- Closes a floor robot's underside from the nose to beside the wheels. Origin: floor under the body's centre; x left, y rear, z up, mm.
- Chassis bosses for ST2.9 screws end at z 24: (±38.3, −142.8), (−85.8, −82.7), (106.2, −66.2), (145.4, −65.7), (±141.5, 29.2).
- Body wall: radius 166 ahead of y 11; behind that 172.9, inside the shell's skirt. Bumper starts at z 27.3. The nose must ride onto a 25 mm sill.
- Carries a 0.45 kg battery, 140 × 28 at (12, −88.8), underside z 16.4.
- Label recess on the underside: 101.9 × 29.7 at (20.5, −87.9), 0.5 deep.
- Caster well: Ø52 at (0, −132), up to z 29.5; the fork turns in it at radius 24 and the wheel's tread reaches radius 22; hair collects there.
- Sensors look down: Ø12.9 at (−50, −125.4); 8.5 wide, 14.9 long (lying along the rim), behind windows 16, 20, 16 and 18 long, at (46, −151.5), (−46.6, −152), (138.4, −76.2), (−140.5, −72.5).
- Side-brush plate, underside z 25.5: front-right diagonal, from radius 127.7 outward, 99.6 wide, corners 24.8.
- Keep free: |x| < 98.6 behind y −68; |x| < 118 behind y −46; |x| 118–152 from y −58 (−60.5 beyond |x| 144) to 5; then |x| < 148 to y 24 and < 131 beyond. Next cover begins at y 42.6.
- 200,000 yearly.

The sill shapes this part. The belly is flat at 12 mm. From 150 mm ahead of the centre the nose curves up from a 14-degree slope to 26.3 mm at its edge, so a 25 mm sill meets a ramp and not a wall.

It is injection moulded in PC-ABS in a plain two-plate mould. A flat gate at the top of the ramp keeps its vestige above the sill.

- The floor is 3 mm thick, measured upright, and the side wall about 2.3 mm. Over the label's recess 2.5 mm is left, and square to the steep top of the ramp about 2 mm. Under the battery the floor's top is at z 15, which leaves 1.4 mm for a squeezed foam pad.
- Seven posts meet the chassis bosses at z 24. The screw heads sit in 7.2 mm wells with 2 mm of plastic above them.
- A round wall lines the caster well up to z 29.5. Behind it a low comb with 0.6 mm slots catches loose hair that the wheel trails. It stands about 4.5 mm off the tread, as the fork must turn inside it, so it does not strip hair that is wound on the wheel; that has to be cut off by hand.
- The side-brush pocket has walls sloped at 20 degrees, ending in a ledge about 2 mm wide that laps under the plate's edge.

CAD program (FreeCAD, mm):

```python
"""Bottom cover."""

import math
import FreeCAD as App
import Part
from FreeCAD import Vector

DRAFT = 0.6
BORE_DRAFT = 1.2
COVER_WALL = 3
SCREW_CLEAR = 3.2  # thread-forming, ST2.9
FRONT_R = 166
DECK_R = 172.9
STEP_Y = 8.3
BELLY_Z, BELLY_FLAT_R, RIM_Z, COVER_TOP = 12, 122, 21, 27
NOSE_FOOT, NOSE_SLOPE, NOSE_Z, NOSE_Y = (150, 15.4), 14, 26.5, 8  # the nose's ramp: radius and height of its foot, its slope there, its height at the rim, and its axis
DECK_Z = 29.5
SEAT_Z, COUNTERBORE = 22, 7  # where the cover screws' heads bear
COVER_SCREWS = ((38.3, -142.8), (-38.3, -142.8), (-85.8, -82.7), (106.2, -66.2), (145.4, -65.7), (141.5, 29.2), (-141.5, 29.2))
LABEL = (-30.5, 71.4, -102.7, -73)
BRUSH_OPENING = (-98.6, 98.6, -68.3, 5.2)
WHEEL_OPENING = ((102.5, -46), (116, -46), (118, -50), (118, -58), (132, -58), (144, -60.5), (152, -60), (152, 5), (148, 5), (148, 24), (131, 24), (131, 42.6), (102.5, 42.6))
SEAM_Y = 42.6
CLIFFS = (((46, -151.5), 16, 23), ((-46.6, -152), 20, 23), ((138.4, -76.2), 16, 23), ((-140.5, -72.5), 18, 26.5))  # place, window's length, lens height
CARPET_AT, CARPET_D = (-50, -125.4), 14
CASTER_AT = (0, -132)
CASTER_WELL_R = 26
CASTER_COMB = (58, 122, 4)
SWING_ANGLE = 225
POCKET_R = 124.5
POCKET_HALF = 53
POCKET_CORNER = 28
POCKET_Z = 25.5
ORIGIN, UP = Vector(0, 0, 0), Vector(0, 0, 1)


def polar(r, angle, about=(0, 0)):
    return (about[0] + r * math.cos(math.radians(angle)), about[1] + r * math.sin(math.radians(angle)))


def heading(a, b):
    return math.degrees(math.atan2(b[1] - a[1], b[0] - a[0]))


def lean(depth, draft=DRAFT):
    """How far a drafted face moves over that depth."""
    return abs(depth) * math.tan(math.radians(draft))


def closed(paths):
    """A wire of lines (two points) and arcs (three points)."""
    return Part.Wire([Part.Arc(*path).toShape() if len(path) == 3 else Part.makeLine(*path) for path in paths])


def rect(x0, x1, y0, y1, r):
    corners = ((x1 - r, y1 - r, 0), (x0 + r, y1 - r, 90), (x0 + r, y0 + r, 180), (x1 - r, y0 + r, 270))
    arcs = [[Vector(*polar(r, a + k, (x, y)), 0) for k in (0, 45, 90)] for x, y, a in corners]
    sides = [[a[-1], b[0]] for a, b in zip(arcs, arcs[1:] + arcs[:1])]
    return closed([path for pair in zip(arcs, sides) for path in pair])


def outline(corners, inset=0):
    """A closed outline, its corners given counterclockwise, moved inward."""
    points = [Vector(x, y, 0) for x, y in corners]
    moved = []
    for a, b, c in zip(points[-1:] + points[:-1], points, points[1:] + points[:1]):
        u, v = (b - a).normalize(), (c - b).normalize()
        m, n = Vector(-u.y, u.x, 0), Vector(-v.y, v.x, 0)
        moved.append(b + (m + n) * (inset / (1 + m.dot(n))))
    return Part.makePolygon(moved + moved[:1])


def rise(plan, start, end, draft=DRAFT):
    """Lofts a plan, given as a function of its inset, from one level to another, narrowing by the draft on the way."""
    foot = plan(0).translated(Vector(0, 0, start))
    top = plan(lean(end - start, draft)).translated(Vector(0, 0, end))
    return Part.makeLoft([foot, top], True, True)


def disc(d, at, start, end, draft=DRAFT):
    """A round boss or bore, narrowing upward."""
    return Part.makeCone(d / 2, d / 2 - lean(end - start, draft), end - start, Vector(at[0], at[1], start))


def body_plan(front, rear, step, inset=0, rounded=False):
    """The body from above: the front half stands back for the bumper."""
    along, normal = Vector(1, 0.47, 0).normalize(), Vector(-0.47, 1, 0).normalize()
    height = (step - 0.47 * FRONT_R) * normal.y

    def at(r, h):
        return normal * h + along * math.sqrt(r * r - h * h)

    # the shoulder's outer corner is filleted about a point at radius 169
    r = rear - 169 - inset
    centre = at(169, height + inset + r)
    radial = centre * (1 / 169)
    fillet = [centre - normal * r, centre + (radial - normal).normalize() * r, centre + radial * r]
    # the inner corner is sharp, or rounded about its place before the inset
    if rounded:
        v = at(front, height)
        inward = v * (-1 / front)
        corner = [v + inward * inset, v + (inward + normal).normalize() * inset, v + normal * inset]
        right = [corner, [corner[-1], fillet[0]], fillet]
    else:
        right = [[at(front - inset, height + inset), fillet[0]], fillet]
    left = [[Vector(-q.x, q.y, 0) for q in reversed(path)] for path in reversed(right)]
    return closed([
        [left[-1][-1], Vector(0, inset - front, 0), right[0][0]],
        *right,
        [right[-1][-1], Vector(0, rear - inset, 0), left[0][0]],
        *left,
    ])


def below_arc(start, slope, end, *corners):
    """A face on XZ under an arc that leaves its start at that slope."""
    turn = heading(start, end) - slope
    chord = math.hypot(end[0] - start[0], end[1] - start[1])
    middle = polar(chord / 2 / math.cos(math.radians(turn / 2)), slope + turn / 2, start)
    a, m, b = (Vector(x, 0, z) for x, z in (start, middle, end))
    rest = Part.makePolygon([b, *(Vector(x, 0, z) for x, z in corners), a])
    return Part.Face(Part.Wire([Part.Arc(a, m, b).toShape(), *rest.Edges]))


def under_belly(lift=0):
    """All that lies below the underside, which curves up toward the rim."""
    rim = RIM_Z + lift + 0.3
    face = below_arc((BELLY_FLAT_R, BELLY_Z + lift), 0, (FRONT_R + 1, rim), (190, rim), (190, 0), (0, 0), (0, BELLY_Z + lift))
    return face.revolve(ORIGIN, UP, 360).rotated(ORIGIN, UP, 90)


def under_nose(lift=0):
    """At the front the underside curves on up to the bumper, so that the robot rides onto a 25 mm sill; toward the flanks the ramp runs out."""
    foot, rim = (NOSE_FOOT[0] + NOSE_Y, NOSE_FOOT[1] + lift), (FRONT_R + NOSE_Y, NOSE_Z + lift)
    face = below_arc(foot, NOSE_SLOPE, rim, (rim[0], 0), (foot[0], 0))
    return face.revolve(ORIGIN, UP, 180).rotated(ORIGIN, UP, 180).translated(Vector(0, NOSE_Y, 0))


def cliff_window(at, length, width, r=1.5):
    window = rise(lambda by: rect(by - length / 2, length / 2 - by, by - width / 2, width / 2 - by, r - by), BELLY_Z - 1, COVER_TOP + 1)
    return window.rotated(ORIGIN, UP, heading((0, 0), at) + 90).translated(Vector(at[0], at[1], 0))


def pocket(inset, start, end, draft=DRAFT):
    def plan(by):
        half = POCKET_HALF - inset - by
        return rect(POCKET_R + inset + by, 230 - by, -half, half, POCKET_CORNER - inset - by)

    return rise(plan, start, end, draft).rotated(ORIGIN, UP, SWING_ANGLE)


# the deck's draft starts at BELLY_Z - 1
deck = Part.makeLoft([
    body_plan(FRONT_R, DECK_R, STEP_Y + 2.9, lean(z - BELLY_Z + 1), True).translated(Vector(0, 0, z))
    for z in (BELLY_Z - 0.5, COVER_TOP)
], True, True)
cavity = rise(lambda by: body_plan(FRONT_R - 2.3, DECK_R - 2.3, STEP_Y + 5.5, by), COVER_TOP, BELLY_Z)
cavity = cavity.cut(under_belly(COVER_WALL)).cut(under_nose(COVER_WALL))
body = deck.cut(cavity)

post_d = COUNTERBORE + 2.8 + 2 * lean(SEAT_Z + 2 - (BELLY_Z - 1))
bosses = [disc(post_d, at, BELLY_Z - 1, SEAT_Z + 2) for at in COVER_SCREWS]
bosses.append(disc(2 * CASTER_WELL_R + 4.6, CASTER_AT, BELLY_Z - 1, DECK_Z, BORE_DRAFT))
bosses.append(disc(CARPET_D + 4, CARPET_AT, BELLY_Z - 1, COVER_TOP))
bosses.append(pocket(-2.7, BELLY_Z - 1, POCKET_Z, 20).common(disc(2 * FRONT_R - 2, (0, 0), BELLY_Z - 1, COVER_TOP)))
body = body.multiFuse(bosses).removeSplitter()

cuts = [under_belly(), under_nose()]
cuts.append(pocket(-0.4, BELLY_Z - 1, POCKET_Z, 20))
cuts.append(pocket(2.8, COVER_TOP + 1, POCKET_Z))
seam = [(-190, SEAM_Y - 0.3), (190, SEAM_Y - 0.3), (190, 190), (-190, 190)]
cuts.append(rise(lambda by: outline(seam, by), COVER_TOP + 1, BELLY_Z - 1))
_, x1, y0, _ = BRUSH_OPENING
left = [(x1, y0), (x1, WHEEL_OPENING[0][1]), *WHEEL_OPENING[1:-2], (131, 60)]
opening = left + [(-x, y) for x, y in left[::-1]]
cuts.append(rise(lambda by: outline(opening, by), COVER_TOP + 1, BELLY_Z - 1))
cuts.append(disc(2 * CASTER_WELL_R + 0.4, CASTER_AT, BELLY_Z - 1, DECK_Z, BORE_DRAFT))
cuts.append(disc(CARPET_D + 0.3, CARPET_AT, BELLY_Z - 1, COVER_TOP, BORE_DRAFT))
cuts += [cliff_window(at, length + 0.6, 10) for at, length, _ in CLIFFS]
for x, y in COVER_SCREWS:
    cuts.append(disc(COUNTERBORE + 0.2, (x, y), BELLY_Z - 1, SEAT_Z))
    cuts.append(Part.makeCylinder(SCREW_CLEAR / 2, 2, Vector(x, y, SEAT_Z)))
cuts.append(Part.Face(rect(*LABEL, 3).translated(Vector(0, 0, BELLY_Z))).extrude(Vector(0, 0, 0.5)))
for cutter in cuts:
    body = body.cut(cutter)

# a comb behind the caster catches loose hair; it does not reach the wheel
first, last, pitch = CASTER_COMB
comb_at = Vector(CASTER_AT[0], CASTER_AT[1], BELLY_Z - 1.4)
comb = Part.makeCylinder(CASTER_WELL_R + 2.6, 1.5, comb_at, UP, last - first).rotated(comb_at, UP, first)
comb = comb.cut(Part.makeCylinder(CASTER_WELL_R + 0.4, 1.5, comb_at))
body = body.fuse(comb).removeSplitter()
slots = []
for a in range(first + pitch, last, pitch):
    x, y = polar(CASTER_WELL_R + 1.5, a, CASTER_AT)
    slot = Part.makeBox(4, 0.6, 0.5, Vector(-2, -0.3, BELLY_Z - 1.4))
    slots.append(slot.rotated(ORIGIN, UP, a).translated(Vector(x, y, 0)))
body = body.cut(slots)

result = body.removeSplitter()
Part.show(result)
```
